- Rear half of the round white cover on a robot's base. A technician draws it off backward after two screws.
- Datum: robot axis, floor, rear at −y.
- Size: Ø500 to match the front half, which it meets at y = 0 with a 3 mm lip; top edge Ø475 under a seam at 262 mm.
- Base plate underside at 82 mm; deck top at 204 mm. Both have 243 mm radius.
- Steel bracket behind it: face at y = −240.5, M4 nuts at x = ±32, height 138.
- Seen through it: a charging block 92 × 46 centred 180 high, its face at y = −252, and a key switch 36 square centred 77 high, its face at y = −253.5.
- Loads: knocks from feet, a 100 N pull. Mopped floors.
- 2,000 a year; the mould opens straight.

Everything this cover meets can be reached along y, so it is injection moulded in ABS and drawn backward, with a 3 mm wall.

Two screws cannot hold a half drum alone. Four tongues do the rest: two slide under the base plate and two over the deck, each on a pair of ribs with a lead-in. They fix the height, and the screws only stop the cover from sliding back.

At the joint the inner half of the wall is rebated for the front half's lip. Three small ribs on each side reach behind that lip and keep the seam flush.

A flat panel at y = −252 carries the two windows, with 0.3 mm of play around block and switch so that the cover slides on over them. The screws sit in wells 10.6 mm wide, whose floors rest on the bracket. Silicone plugs close them.

The model, in CadQuery:

```python
"""Rear drum."""

import math
import cadquery as cq

SIDES = (1, -1)
FAR = 700  # reach of a trimming cut
WALL = 3
DRAFT = 1
CLEAR = {3: 3.4, 4: 4.5, 5: 5.5, 6: 6.6}  # ISO 273 clearance holes
DRUM_R, DRUM_Z0, DRUM_Z1 = 250, 28, 200  # above this it rolls in to its shoulder
PANEL_W, PANEL_Y, PANEL_Z0, PANEL_Z1, PANEL_BLEND = 102, 252, 23, 207, 14  # flat service panel at the rear, whose top runs into the shoulder
BLOCK_Z, BLOCK = 180, (92, 46)  # grey contact block
BLOCK_T = 11.5
SWITCH_Z = 77
SWITCH_W = 36
WINDOW_GAP = 0.3  # the drum slides on over block and switch
LUG_W, LUG_R, LUG_REACH = 20, 226, 9
LOW_LUGS, HIGH_LUGS = (-70, 70), (-150, 150)
LAP_L, LAP_PLAY = 3, 0.2  # half lap between the drum's halves
FINGER, FINGER_L, FINGER_Z = (2.8, 1.6), 6, (55, 120, 185)  # hold the lap shut from inside
REAR_SCREWS, REAR_WELL_D = [(side * 32, 138) for side in SIDES], 10.6  # under plugs in the service panel
BODY_R, SEAM_Z, SEAM_GAP = 237, 262, 0.5
SHOULDER_KNEE = (244, 228)
PLATE_Z = 82
DECK_Z, DECK_T = 198, 6
DECK_TOP = DECK_Z + DECK_T
BRACKET_T = 2.5
PORT_Y = PANEL_Y - BLOCK_T - BRACKET_T


def post(seat, d, height, draft=DRAFT):
    """A drafted boss, from its free end at the seat out to its root."""
    root_r = d / 2 + height * math.tan(math.radians(draft))
    return cq.Solid.makeCone(d / 2, root_r, height, cq.Vector(*seat), cq.Vector(0, -1, 0))


def shoulder_form(inset):
    """The round base with its shoulder, `inset` under its skin."""
    foot, knee, neck = (DRUM_R - inset, DRUM_Z1), (SHOULDER_KNEE[0] - inset, SHOULDER_KNEE[1]), (BODY_R + 0.5 - inset, SEAM_Z - SEAM_GAP)
    return (
        cq.Workplane("XZ")
        .moveTo(0, DRUM_Z0)
        .lineTo(foot[0], DRUM_Z0)
        .lineTo(*foot)
        .tangentArcPoint(knee, relative=False)
        .tangentArcPoint(neck, relative=False)
        .lineTo(0, neck[1])
        .close()
        .revolve(360, (0, 0, 0), (0, 1, 0))
    )


def panel_form(inset):
    top = PANEL_Z1 - inset * math.tan(math.radians(45 / 2))
    front = inset - PANEL_Y
    back = front + PANEL_BLEND
    back_w = PANEL_W / 2 + 2 - inset
    front_w = back_w - PANEL_BLEND / math.tan(math.radians(80))
    profile = (
        cq.Workplane("YZ")
        .polyline([
            (front, PANEL_Z0), (front + 8, PANEL_Z0), (front + 8, DRUM_Z0),
            (back, DRUM_Z0), (back, top + PANEL_BLEND), (front, top),
        ])
        .close()
        .extrude(PANEL_W, both=True)
    )
    return (
        cq.Workplane("XY", origin=(0, 0, PANEL_Z0))
        .polyline([(-front_w, front), (front_w, front), (back_w, back), (-back_w, back)])
        .close()
        .extrude(top + PANEL_BLEND - PANEL_Z0)
        .intersect(profile)
    )


def drum_form(inset):
    """The drum's rear half as a solid, `inset` under its skin."""
    front_half = cq.Workplane("XY").box(FAR, FAR, FAR, centered=(True, False, False))
    return shoulder_form(inset).union(panel_form(inset)).cut(front_half)


def lug_y(x):
    return math.sqrt(LUG_R ** 2 - x ** 2)


def lug():
    """A drafted tongue that points to -y; two ribs with a lead-in seat on z = 0."""
    length, lean = 60, 60 * math.tan(math.radians(0.6))
    tongue = (
        cq.Workplane("YZ")
        .polyline([(-LUG_REACH, 0.7), (length, 0.7 - lean), (length, WALL + lean), (0, WALL), (-LUG_REACH, WALL - 0.1)])
        .close()
        .extrude(LUG_W, both=True)
    )
    for side in SIDES:
        rib = (
            cq.Workplane("YZ", origin=(side * (CLEAR[4] + 2) / 2, 0, 0))
            .polyline([(-LUG_REACH, 1), (-LUG_REACH / 2, 0), (length, 0), (length, 1)])
            .close()
            .extrude(1, both=True)
        )
        tongue = tongue.union(rib)
    plan = (
        cq.Workplane("XY")
        .polyline([(-LUG_W / 2, -LUG_REACH), (LUG_W / 2, -LUG_REACH), (LUG_W / 2 + 2 * lean, length), (-LUG_W / 2 - 2 * lean, length)])
        .close()
        .extrude(2 * WALL)
    )
    return tongue.intersect(plan)


def drum_half():
    half = drum_form(0).cut(drum_form(WALL))
    # lugs ride on the deck and under the base plate
    high = lug()
    low = high.rotate((0, 0, 0), (0, 1, 0), 180)
    lugs = [low.translate((x, lug_y(x), PLATE_Z)) for x in LOW_LUGS] + [high.translate((x, lug_y(x), DECK_TOP)) for x in HIGH_LUGS]
    core = drum_form(WALL / 2)
    for tongue in lugs:
        half = half.union(tongue.rotate((0, 0, 0), (0, 0, 1), 180).intersect(core))
    return half


def lap(play):
    """The inner half of the wall, just behind the split: the rear drum's rebate."""
    return (
        cq.Workplane("XY", origin=(0, -LAP_L - play, 0))
        .box(FAR, LAP_L + play, FAR, centered=(True, False, False))
        .intersect(shoulder_form((WALL + LAP_PLAY) / 2 - play))
        .cut(shoulder_form(WALL + play))
    )


def lap_finger(side, z):
    """A rib of the rear drum that reaches behind the front drum's lip."""
    back, root = DRUM_R - WALL - LAP_PLAY, -LAP_L - LAP_PLAY
    length = BODY_R / 4
    grow = 2 * length * math.tan(math.radians(0.6))
    relief = (
        cq.Workplane("XY")
        .polyline([(side * x, y) for x, y in [(back, root), (FAR, root), (FAR, FINGER_L + 1), (back - 1.5, FINGER_L + 1), (back, 2)]])
        .close()
        .extrude(SEAM_Z)
    )
    return (
        cq.Workplane("XZ", origin=(side * back, FINGER_L, z))
        .rect(2 * FINGER[0], FINGER[1])
        .workplane(offset=length)
        .rect(2 * FINGER[0] + grow, FINGER[1] + grow)
        .loft(ruled=True)
        .cut(relief)
        .intersect(shoulder_form(WALL / 2))
    )


def window(z, width, height, radius):
    """A rounded opening through the service panel."""
    return (
        cq.Workplane("XZ", origin=(0, -PANEL_Y, z))
        .rect(width + 2 * WINDOW_GAP, height + 2 * WINDOW_GAP)
        .extrude(-WALL)
        .edges("|Y")
        .fillet(radius + WINDOW_GAP)
    )


drum = drum_half().cut(lap(LAP_PLAY))
for side in SIDES:
    for z in FINGER_Z:
        drum = drum.union(lap_finger(side, z))

drum = drum.cut(window(BLOCK_Z, *BLOCK, 4)).cut(window(SWITCH_Z, SWITCH_W, SWITCH_W, 3))

for x, z in REAR_SCREWS:  # screw wells
    seat_y = -PORT_Y - BRACKET_T
    screw_hole = cq.Workplane("XZ", origin=(x, seat_y, z)).circle(CLEAR[4] / 2 + 0.3).extrude(2 * WALL)
    drum = (
        drum.union(post((x, seat_y, z), REAR_WELL_D + 4, BLOCK_T - 1))
        .cut(screw_hole)
        .cut(post((x, seat_y - WALL, z), REAR_WELL_D, BLOCK_T))
    )

result = drum
```
